- Six air cylinders pull this part along a tube, and six links carry its motion to a duct crawler's legs.
- Datum: body axis, and the plane of the link pins. Angles run anticlockwise, seen from behind.
- Link pins: 8 mm, at radius 73, every 60 degrees from 0; links 8 mm thick with eyes of 7.5 mm radius, reaching forward and swinging from 30 degrees inward (folded) to 7 degrees outward.
- Piston rods: ends 19 mm behind the datum at radius 56, in line with the links. Each has a shoulder screw, 8 x 10 mm, with a head of 13 mm, and must float slightly.
- Guide bushes: 44 mm outside, 28 mm seated, flanges 52 x 2 mm.
- Stops: 49 mm ahead and 88 mm behind the datum when folded; travel 60 mm.
- Keep clear of a 22 mm motor at radius 45, 90 degrees, six 9.5 mm stays along the body at radius 68, midway between the links, and a housing bore of radius 82.
- A sensor rod, M4, joins from behind at radius 30, 150 degrees.
- Load: 1.76 kN per rod; 5.3 kN per link, measured along the body, if only two opposite ones carry.
- 20 a year.

A sleeve with a six-armed star does the whole job in one piece. It is turned from 7075 bar, then the star and its forks are milled.

The stops leave 137 mm. Less 60 mm of travel and two 2 mm flanges, that makes the sleeve 73 mm long, which spaces the bushes as widely as possible against tilting.

Each arm is 22 mm wide with an 8.4 mm slot for its link. The slot is 17.2 mm deep and leaves a 9.8 mm web. A 10 mm screw shoulder therefore has 0.2 mm of end float, and the 8.5 mm hole lets it move sideways, so six rods need not line up perfectly.

The arm is thinnest beside the screw head, with two 4 mm cheeks 27 mm deep. With two links carrying everything, 5,300 N x 17 mm over 972 mm³ gives 93 MPa there, counting the cheeks alone. Near the folded end the link also pulls inward, with 5,300 N x tan 30° = 3,060 N, 5.5 mm ahead of the cheeks' middle. That adds 3,060 N x 5.5 mm / 972 mm³ = 17 MPa of bending and 3,060 N / 216 mm² = 14 MPa of compression, so the front edge bears 124 MPa.

A round bite in the star passes the motor with 0.4 mm to spare.

The model, in CadQuery:

```python
"""Carriage.

The origin lies on the body axis at the sleeve's front end, 47 mm ahead of the link pins' plane; z points to the rear.
"""

from math import cos, hypot, radians, sin
import cadquery as cq

PITCH = {2.5: 0.45, 3: 0.5, 4: 0.7, 5: 0.8, 6: 1, 8: 1.25, 10: 1.5}
CORE = {2.5: 2.05, 3: 2.5, 4: 3.3, 5: 4.2, 6: 5, 8: 6.8, 10: 8.5}
LEAD = 0.5  # lead-in of seats and pin holes
LEG_COUNT = 6
LEG_STEP = 360 / LEG_COUNT
CLEVIS_R = 73
FOLDED_PIN_Y, STROKE = 113, 60
BODY_R = 90
BULKHEAD_Y = 38
BULKHEAD_BOSS = 24
PLATE_Y = 203
BUFFER_T = 2
SLEEVE_D, SLEEVE_BORE, SLEEVE_FLANGE = 52, 44, 2
FOLDED_SLEEVE_Y = BULKHEAD_Y + BULKHEAD_BOSS + BUFFER_T + SLEEVE_FLANGE
SLEEVE_L = PLATE_Y - BUFFER_T - SLEEVE_FLANGE - STROKE - FOLDED_SLEEVE_Y
FORK_GAP = 8.4
PIN_D = 8
PIN_AT = FOLDED_PIN_Y - FOLDED_SLEEVE_Y
STAR_AT, STAR_T, STAR_R, STAR_HUB_R, STAR_ARM, STAR_WEB = PIN_AT - 8, 27, 80, 36, 22, 9.8
CYLINDER_R = 56
ROD_HOLE = 8.5
SENSOR_R = 30
SENSOR_ANGLE = 150
SPINDLE_TEETH = 66
NOZZLE_PINION_TEETH = 24
NOZZLE_MOTOR_R = (SPINDLE_TEETH + NOZZLE_PINION_TEETH) / 2


def polar(r, angle):
    return r * cos(radians(angle)), r * sin(radians(angle))


def circle_of(r, count, start=0):
    return [polar(r, start + 360 * k / count) for k in range(count)]


SENSOR_AT = polar(SENSOR_R, SENSOR_ANGLE)
CYLINDERS = circle_of(CYLINDER_R, LEG_COUNT)


def seat(d, depth, at, lead=LEAD):
    """The cutter of a hole along +y with a lead-in at its start."""
    return (
        cq.Workplane("XY", origin=at)
        .polyline([(0, 0), (d / 2 + lead, 0), (d / 2, lead), (d / 2, depth), (0, depth)])
        .close()
        .revolve(360, (0, 0), (0, 1))
    )


def tapped(d, depth, at):
    """The cutter of a blind thread, with the tap drill two pitches deeper."""
    drill = cq.Workplane("XY", origin=at).circle(CORE[d] / 2).extrude(-(depth + 2 * PITCH[d]))
    thread = cq.Workplane("XY", origin=at).circle(d / 2).extrude(-depth)
    return drill.union(thread)


CARRIAGE = [(SLEEVE_BORE / 2 + 0.6, 0), (SLEEVE_D / 2, 0), (SLEEVE_D / 2, STAR_AT), (STAR_R, STAR_AT), (STAR_R, STAR_AT + STAR_T), (SLEEVE_D / 2, STAR_AT + STAR_T),
            (SLEEVE_D / 2, SLEEVE_L), (SLEEVE_BORE / 2 + 0.6, SLEEVE_L), (SLEEVE_BORE / 2, SLEEVE_L - 0.6), (SLEEVE_BORE / 2, 0.6)]

star_plane = cq.Workplane("XY", origin=(0, 0, STAR_AT))

star = star_plane.circle(STAR_HUB_R).extrude(STAR_T)
arm = star_plane.center(STAR_R / 2, 0).rect(STAR_R + 4, STAR_ARM).extrude(STAR_T)
for k in range(LEG_COUNT):
    star = star.union(arm.rotate((0, 0, 0), (0, 0, 1), LEG_STEP * k))
star = (
    star.edges("|Z")
    .filter(lambda e: hypot(e.Center().x, e.Center().y) < STAR_HUB_R + 1)
    .fillet(8)
)
# passes the nozzle motor
star = star.cut(star_plane.center(0, NOZZLE_MOTOR_R).circle(11.4).extrude(STAR_T))

carriage = cq.Workplane("XZ").polyline(CARRIAGE).close().revolve(360, (0, 0), (0, 1))
carriage = carriage.cut(star_plane.circle(BODY_R).extrude(STAR_T).cut(star))

# forks for the links, and room for the rods' screws
carriage = carriage.cut(star_plane.pushPoints(CYLINDERS).circle(7).extrude(STAR_T - STAR_WEB))
carriage = carriage.cut(
    star_plane.polarArray(CYLINDER_R + STAR_R / 2, 0, 360, LEG_COUNT)
    .rect(STAR_R, FORK_GAP)
    .extrude(STAR_T - STAR_WEB)
)
carriage = carriage.cut(star_plane.pushPoints(CYLINDERS).circle(ROD_HOLE / 2).extrude(STAR_T))

pin = seat(PIN_D, STAR_ARM, (CLEVIS_R, -STAR_ARM / 2, PIN_AT))
for k in range(LEG_COUNT):
    carriage = carriage.cut(pin.rotate((0, 0, 0), (0, 0, 1), LEG_STEP * k))

carriage = carriage.cut(tapped(4, 11, (*SENSOR_AT, STAR_AT + STAR_T)))

result = carriage
```
